- Outer tine of a forklift's left pallet station; 12 a year.
- Datum: x outward from the mounting face, y toward the tip, z from the floor when lowered.
- Mounting face: flat at x = 0, y 530 to 595, z 113 to 475. It has M12 threads at y = 542.5 and 577, each at z = 140, 180, 220, 335 and 450.
- A fixed leg passes 5 mm inside x = 0, so nothing may project inward. The pallet's block stands at x = 50.
- The pallet opening is 100 mm high. The load face is at z = 75 and reaches y = 1,745.
- It carries 43 % of a 600 kg pallet, centred at y = 1,195.
- If the tip meets an obstacle, the station pushes it sideways with up to 11.1 kN.
- An M12 sensor, 40 mm long, looks out of the tip; its lead leaves at the top of the heel.

The room between leg and pallet block sets the thickness: 40 mm, which leaves 10 mm to the block. The sideways push then sets the material. At the heel, 11.1 kN × 1,130 mm on a section 40 × 55 mm, less the lead's groove, gives about 900 MPa. Wear steel of 450 HB yields at about 1,200 MPa. The pallet itself causes only about 75 MPa.

The L shape is flame cut from plate in one piece, so there is no weld at the heel. The top edge and the heel with its 20 mm radius are milled clean. The tip tapers to 36 mm high and 28 mm wide, to find the opening.

Ten holes in two rows hold the heel. An outward push loads each screw at y = 577 with about 55 kN, within the 70 kN proof load of M12 class 10.9.

The sensor's bore runs in from the tip. Its pocket and the 6 mm groove open to the outer face, away from the leg. The groove climbs the heel between the screw rows. A 9 mm hole clamps the blade for milling.

The part in CadQuery (millimetres):

```python
"""Left blade. It is the right blade mirrored, so outward from the mounting face is -x here; y and z are as in the brief."""

import cadquery as cq

CLEAR = {3: 3.4, 4: 4.5, 5: 5.5, 6: 6.6, 8: 9, 10: 11, 12: 13.5, 16: 17.5}
BAR_Y = 475
BAR_T = 40
SHOE_LIP = 15
STATION_T = 25
STATION_Z = (113, 475)
STATION_Y = BAR_Y + BAR_T + SHOE_LIP
FORK_T = 40
FORK_L = 1150
FORK_Z = 35
HEEL_R = 20
FORK_Y = STATION_Y + STATION_T
HEEL_Y, FORK_TOP = FORK_Y + FORK_T, FORK_Z + FORK_T
BLADE_T, BLADE_H, BLADE_TIP, BLADE_POINT, BLADE_SENSOR_X = 40, 55, 36, (28, 80), 19  # as stiff under the load as the station's inner tine, a fork of 100 x 40, and bears the station's whole sideways push at its tip
BLADE_BOLT_Y, BLADE_BOLT_Z = (STATION_Y + STATION_T / 2, HEEL_Y - 18), (140, 180, 220, 335, 450)  # two rows of M12 screws, class 10.9, into the mounting face
GROOVE_W = 6
GROOVE_IN = 12
SENSOR_D = 12
SENSOR_DEEP = 40
SENSOR_POCKET = (90, 14)

TIP_Y = HEEL_Y + FORK_L
POCKET_Y = TIP_Y - SENSOR_DEEP - SENSOR_POCKET[0] / 2 + SENSOR_POCKET[1] / 2
GROOVE_Y, GROOVE_Z = sum(BLADE_BOLT_Y) / 2, FORK_TOP - BLADE_TIP / 2
GROOVE_R = HEEL_R + GROOVE_IN
GROOVE_TOP = STATION_Z[1] + GROOVE_W
BLADE_CLAMP = (TIP_Y - 450, FORK_TOP - BLADE_H + 17)


def sensor_way():
    """The tip sensor's bore, and in the outer face a pocket behind it and a groove for its lead."""
    face = cq.Workplane("YZ", origin=(-BLADE_T, 0, 0))
    half = GROOVE_W / 2
    bend_y, bend_z = GROOVE_Y + GROOVE_R, GROOVE_Z + GROOVE_R
    groove = (
        face.moveTo(POCKET_Y, GROOVE_Z - half)
        .lineTo(bend_y, GROOVE_Z - half)
        .tangentArcPoint((GROOVE_Y - half, bend_z), relative=False)
        .lineTo(GROOVE_Y - half, GROOVE_TOP)
        .lineTo(GROOVE_Y + half, GROOVE_TOP)
        .lineTo(GROOVE_Y + half, bend_z)
        .tangentArcPoint((bend_y, GROOVE_Z + half), relative=False)
        .lineTo(POCKET_Y, GROOVE_Z + half)
        .close()
        .extrude(GROOVE_W)
    )
    pocket = (
        face.center(POCKET_Y, GROOVE_Z)
        .slot2D(*SENSOR_POCKET)
        .extrude(BLADE_T - BLADE_SENSOR_X + SENSOR_POCKET[1] / 2, combine=False)
    )
    bore = (
        cq.Workplane("XZ", origin=(-BLADE_SENSOR_X, TIP_Y, GROOVE_Z))
        .circle(SENSOR_D / 2)
        .extrude(SENSOR_DEEP + 2)
    )
    return groove.union(pocket).union(bore)


def blade_blank():
    low = FORK_TOP - BLADE_H
    corners = [
        (STATION_Y, STATION_Z[1], 5),
        (STATION_Y, low, 50),
        (TIP_Y - 400, low, 0),
        (TIP_Y, FORK_TOP - BLADE_TIP, 5),
        (TIP_Y, FORK_TOP, 5),
        (HEEL_Y, FORK_TOP, HEEL_R),
        (HEEL_Y, STATION_Z[1], 5),
    ]
    blank = cq.Workplane("YZ").polyline([(y, z) for y, z, _ in corners]).close().extrude(-BLADE_T)
    for y, z, r in corners:
        if r:
            blank = blank.edges(cq.selectors.NearestToPointSelector((-BLADE_T / 2, y, z))).fillet(r)
    return blank


def make_left_blade():
    """Its inner face lies on x = 0. The top edge and the heel are milled clean of the cut."""
    point = (
        cq.Workplane("XY")
        .polyline([(-BLADE_T, TIP_Y - BLADE_POINT[1]), (-BLADE_T, TIP_Y), (-BLADE_POINT[0], TIP_Y)])
        .close()
        .extrude(FORK_TOP)
    )
    bolts = (
        cq.Workplane("YZ")
        .pushPoints([(y, z) for y in BLADE_BOLT_Y for z in BLADE_BOLT_Z])
        .circle(CLEAR[12] / 2)
        .extrude(-BLADE_T)
    )
    clamp = cq.Workplane("YZ").center(*BLADE_CLAMP).circle(CLEAR[8] / 2).extrude(-BLADE_T)  # to hold it on the router
    return blade_blank().cut(point).cut(sensor_way()).cut(bolts).cut(clamp)


result = make_left_blade()
```
